Each corner of a wafer sorter's welded frame needs a plate that ties post and base rail together from below and holds a levelling foot and a castor, both with M16 studs. From the foot's axis, at the frame's underside 110 mm above the floor, the castor's axis lies 110 mm towards mid-machine; the post, a stainless tube 80 mm deep with walls of 4 to 5 mm, is centred on the foot in depth and reaches 40 mm outwards and 40 or 70 mm inwards, and a 50 mm wide stainless rail continues from it above the castor. The castor is 85 mm high with a stem of 14.5 mm, must not press on the rail, and hangs clear of the floor while the feet carry; on uneven ground two castors may bear all 1300 kg, 6400 N each, and 80 identical plates are needed a year.

One plate has to serve four corners, so it is symmetrical: 190 × 80 mm with R10 corners and two M16 threads 110 mm apart. It is laser cut from 304 stainless, which welds to the post and rail, and then drilled and tapped. At least 80 mm of its length lies under the post and 80 mm under the rail, so it bridges their joint.

The thickness of 15 mm meets three demands:

- The castor's 14.5 mm stem ends 0.5 mm short of the rail.
- The castor hangs 110 − 15 − 85 = 10 mm above the floor.
- The thread has 7.5 pitches. With half its depth counted as metal, 6400 / (π × 16 × 15 × 0.5) gives 17 MPa in shear.

At the foot the plate spans the post's open end. Even with 6400 N there, 6400 × 76 / 4 = 122 N m acts on 64 mm of width beside the hole, or 122 000 / (64 × 15² / 6) = 51 MPa.

The part in CadQuery (millimetres):

```python
"""Corner plate. It carries a foot and a castor, and ties the post to the base rail.

Origin on the floor, midway between the axes of foot and castor.
"""

import cadquery as cq

BASE_Z = 110
CORNER_R = 10
FOOT_BLOCK, FOOT_BLOCK_T, FOOT_X, CASTOR_X = 80, 15, 1170, 1060

pitch = FOOT_X - CASTOR_X

plate = (
    cq.Workplane("XY", origin=(0, 0, BASE_Z - FOOT_BLOCK_T))
    .rect(pitch + FOOT_BLOCK, FOOT_BLOCK)
    .extrude(FOOT_BLOCK_T)
    .edges("|Z")
    .fillet(CORNER_R)
    .faces(">Z")
    .workplane(origin=(0, 0, BASE_Z))
    .pushPoints([(-pitch / 2, 0), (pitch / 2, 0)])
    .hole(16)  # M16
)

result = plate
```
